- Two of these carry the pivot of a sprung castor arm on a stacker's base beam. With two arms per truck, that makes 1,200 a year.
- The pivot pin is 20 mm in diameter. Its axis lies 30 mm ahead of the beam's flat front face; take that axis as the datum.
- The arm's cheek turns 1 mm beside the lug's inner face.
- The pin has a 4 mm cross hole, vertical, in the middle plane of the outer lug, for a roll pin that keeps it in.
- Below the inner lug, a load leg sticks 8 mm out of the beam. Its top is 21 mm under the axis, with a weld around it.
- Worst case, with the castor at its rated 4.9 kN and the arm on its upper stop: 4.4 kN forward and 2.5 kN up on each lug.
- Both lugs of a pair should be the same part.

The pull is forward and up, so it tries to peel the lug off the beam. The foot is therefore longer than the eye. It runs from 10 mm below the axis to 60 mm above, which gives a 70 mm seam.

About the middle of that seam the moment is 2.5 × 30 + 4.4 × 25 = 185 N m. On a 12 x 70 mm section this is 19 MPa, plus 5 MPa of direct pull. The foot starts 11 mm above the leg's top, and so leaves room for the leg's weld.

The shape is flat, so it is laser cut from 12 mm S355. The finished 20 mm eye has 20 mm from its centre to the outer edges. A 4 mm hole runs vertically right through for the roll pin. Every lug gets it, so there is only one part to stock. The eyes are reamed in line after welding, since heat would spoil their alignment. An eye cut at its finished 20 mm would leave nothing to ream. The laser therefore cuts it at 18 mm, which leaves 1 mm all round; after welding, both eyes are core drilled in line to 19.7 mm and reamed to 20 mm.

The part in build123d (millimetres):

```python
"""Castor lug. About the pivot."""

from build123d import *

BEAM_T = 20
AXLE_D = 20
EYE_CUT = AXLE_D - 2  # by the laser; after welding, both eyes are core drilled and reamed in line to AXLE_D
ROLL_PIN_D = 4
PIVOT_Y = -50
LUG_T = 12
LUG_NOSE = 20
DOWN = (Align.CENTER, Align.CENTER, Align.MAX)


def facing(at, way): return Plane(at, z_dir=way).location  # local +z along way


def outline(corners):
    """A flat face through corners (x, y) or (x, y, radius)."""
    area = sum(a[0] * b[1] - b[0] * a[1] for a, b in zip(corners, [*corners[1:], corners[0]]))
    with BuildSketch(mode=Mode.PRIVATE) as face:
        Polygon(*[c[:2] for c in corners[::1 if area > 0 else -1]], align=None)
        for x, y, radius in (c for c in corners if len(c) > 2 and c[2]):
            fillet(face.vertices().sort_by_distance((x, y, 0))[0], radius)
    return face.sketch


def holes(d, points):
    """Round holes in the sketch that is being drawn."""
    with Locations(*points):
        Circle(d / 2, mode=Mode.SUBTRACT)


def bore(d, depth, *mouths):
    """Flat-ended holes in the part that is being built; each mouth's +z points out of the metal."""
    with Locations(*mouths):
        Cylinder(d / 2, depth, align=DOWN, mode=Mode.SUBTRACT)


beam, nose = -BEAM_T - PIVOT_Y, LUG_NOSE
with BuildPart() as lug:
    with BuildSketch():
        add(outline([(beam, -10), (beam, 60), (nose - 8, nose, 10), (-nose, nose, 12), (-nose, -nose, 12), (nose - 8, -nose, 10)]))
        holes(EYE_CUT, [(0, 0)])
    extrude(amount=LUG_T)
    bore(ROLL_PIN_D, 2 * nose, facing((0, nose, LUG_T / 2), (0, 1, 0)))

result = lug.part
```
